Hot R404A vapour at up to 32 bar has to pass from a compressor, which shakes on rubber mounts, to the top tube of a fixed condenser. The compressor's outlet is a 6.45 mm socket, 12 mm deep, that faces right; from the centre of its mouth, the condenser tube's mouth lies 12 mm to the right, 248 mm forward and 161 mm up, also faces right, and has a 6.44 mm bore. A cabinet wall stands 41 mm to the right, a shelf lies 178 mm up, and the condenser's other bends reach 36 mm right and 148 mm up; the joints must stay tight for the product's life, and 2,000 lines are made a year.

The line must hold 32 bar and bend a little each time the compressor moves. I take 6.35 x 0.75 mm copper tube, bent in one piece and brazed at both ends. Hoop stress is 3.2 x 4.85/(2 x 0.75) = 10 MPa.

A short, stiff link would pass the shaking into the brazed joints. So the tube runs back along the cabinet wall to 50 mm behind the outlet, drops 161 mm, and comes forward again. That gives about 535 mm of tube to flex, with only four right-angle bends.

The long run lies 30 mm to the right of the outlet's mouth, which leaves almost 8 mm to the wall. It passes 9 mm above the condenser's other bends.

All bends have a radius of 12.7 mm, two tube diameters, to keep the section round. Each end is straight for at least 13 mm: 8 mm enters the socket, and the bend stays outside it.

CAD program (build123d, mm):

```python
"""Discharge line. The centre of the compressor outlet's mouth is at (100, 275, 130); x points right, y back and z up."""

import math
from build123d import *

LINE = 6.35
TUBE_WALL = 0.75
LINE_R = 12.7
SOCKET = 8
HAIRPINS = 8
TUBE_PITCH = 31.75
FIRST_TUBE = (27, 291)
COIL_X = 104
ROW_PITCH = TUBE_PITCH * math.cos(math.radians(30))
TUBES = [(FIRST_TUBE[0] + k % 2 * ROW_PITCH, FIRST_TUBE[1] - k * TUBE_PITCH / 2) for k in range(2 * HAIRPINS + 1)]
COMPRESSOR_Y = 275
DISCHARGE_Z = 130
STUB_X = 100
LINE_X = 130
CUT = Mode.SUBTRACT


def route(points, radius):
    with BuildLine() as path:
        FilletPolyline(*points, radius=radius)
    return path.wire()


def discharge_path():
    y, z = TUBES[0]
    loop = COMPRESSOR_Y + 50
    return route([(COIL_X, y, z), (LINE_X, y, z), (LINE_X, loop, z), (LINE_X, loop, DISCHARGE_Z), (LINE_X, COMPRESSOR_Y, DISCHARGE_Z), (STUB_X - SOCKET, COMPRESSOR_Y, DISCHARGE_Z)], LINE_R)


path = discharge_path()
d = LINE
wall = TUBE_WALL

with BuildPart() as bent:
    with BuildSketch(Plane(path @ 0, z_dir=path % 0)):
        Circle(d / 2)
        if wall:
            Circle(d / 2 - wall, mode=CUT)
    sweep(path=path)

result = bent.part
```
